The rod bushes of our air cylinder normally keep its aluminium piston centred. If the rod bends or a bush wears, the piston would scrape the anodised bore. We want a guard on the piston that touches first.

The bore is 40 mm and the piston 39.3 mm. A groove 6 mm wide, with a root 37 mm across, is reserved for this guard. It has to go on over the finished piston, by hand. It must add no friction while the bushes are sound.

It runs in grease at up to 0.5 m/s, between -10 and 60 °C. One per cylinder, 20,000 a year.

Acetal slides well on an anodised bore and is springy enough to open over the piston, so the guard is a split ring moulded in it.

Its outside is 39.7 mm. That leaves 0.15 mm all round while the piston is centred, so it doesn't rub. If the piston moves sideways the ring touches first, with the metal still 0.2 mm from the bore.

The inside is 37 mm, resting on the groove's root, which makes the ring 1.35 mm thick. It is 5.8 mm wide, for 0.2 mm of play in the groove. The 2 mm split lets it spring open over 39.3 mm and close again.

The model, in CadQuery:

```python
"""Wear ring."""

import cadquery as cq

BORE = 40
WEAR_GROOVE = (37, 6, 7)
SIDE_PLAY = 0.2
WEAR_D = BORE - 0.3
WEAR_GAP = 2

piston_groove = WEAR_GROOVE
outside = WEAR_D
gap = WEAR_GAP

root, width, _ = piston_groove
ring = (
    cq.Workplane("XY", origin=(0, 0, -(width - SIDE_PLAY) / 2))
    .circle(outside / 2)
    .circle(root / 2)
    .extrude(width - SIDE_PLAY)
    .cut(cq.Workplane("XY", origin=(0, outside / 2, 0)).box(gap, outside / 2, width))
)

result = ring
```
